- Presses a clamp's block onto cables, and lifts the block again when backed out.
- Datum: the screw's lower end face, Z up along its axis.
- Nut: M12 x 1.75, 12 long. It lies from Z 30.5 to 42.5 when the clamp is closed, and from about Z 6 to 18 at the widest loaded opening. The nut's body ends at Z 44 when closed; nothing should stand above it.
- Block: a flat-floored pocket 8.3 across and 2.9 deep, with an undercut from Z 1.1 to 2.1 holding a snap ring DIN 7993 A8.
- Drive: 6 mm hexagon key, 40 N·m.
- Thrust: up to 27 kN, through the end face, turning under load.
- Dry enclosure.
- 30,000 needed a year.

With nothing allowed above the nut, the screw is headless and 44 mm long, with a hexagon socket 6.1 mm across flats and 9 mm deep.

The tip is 8 mm across to turn in the pocket. A groove 1.6 mm from its end holds the snap ring that lifts the block. The groove leaves a 7.2 mm neck, so 27 kN gives 27,000 / 41 = 660 MPa. The chamfered end is 6.4 mm across and carries 840 MPa. Both need class 10.9, with a minimum yield of 940 MPa, hence hardened 23MnB4.

The thread begins at Z 10, above the tip and a short cone. At the widest loaded opening about 8 mm of it is still in the nut, at 27,000 / (π x 10.1 x 0.75 x 8) = 140 MPa in shear.

Tip and socket are cold formed and the thread is rolled. Only the groove is turned. Zinc plating protects the screw.

The model, in CadQuery:

```python
"""Screw."""

import math

import cadquery as cq

THREAD_D = 12
SCREW_L = 44
TIP_D = 8
TIP_L = 8.5
CONE_L, END_D, END_L, TIP_CHAMFER = 1.5, 9.6, 1.2, 0.8
SOCKET_AF, SOCKET_MOUTH = 6.1, 8.4  # ISO 4028: 6.02 to 6.14 when plated, for a key ISO 2936
SOCKET_DEPTH = 9
GROOVE_D, GROOVE_R, GROOVE_AT = 7.2, 0.5, 1.6  # to DIN 7993

screw = (
    cq.Workplane("XZ")
    .polyline([
        (0, 0),
        (TIP_D / 2 - TIP_CHAMFER, 0),
        (TIP_D / 2, TIP_CHAMFER),
        (TIP_D / 2, TIP_L),
        (THREAD_D / 2, TIP_L + CONE_L),
        (THREAD_D / 2, SCREW_L - END_L),
        (END_D / 2, SCREW_L),
        (SOCKET_MOUTH / 2, SCREW_L),
        (0, SCREW_L - SOCKET_MOUTH / 2),
    ])
    .close()
    .revolve(360, (0, 0, 0), (0, 1, 0))
)

groove = (
    cq.Workplane("XZ")
    .moveTo(GROOVE_D / 2 + GROOVE_R, GROOVE_AT)
    .circle(GROOVE_R)
    .revolve(360, (0, 0, 0), (0, 1, 0))
)

socket = (
    cq.Workplane("XY")
    .workplane(offset=SCREW_L)
    .polygon(6, SOCKET_AF / math.cos(math.pi / 6))
    .extrude(-SOCKET_DEPTH)
)

result = screw.cut(groove).cut(socket)
```
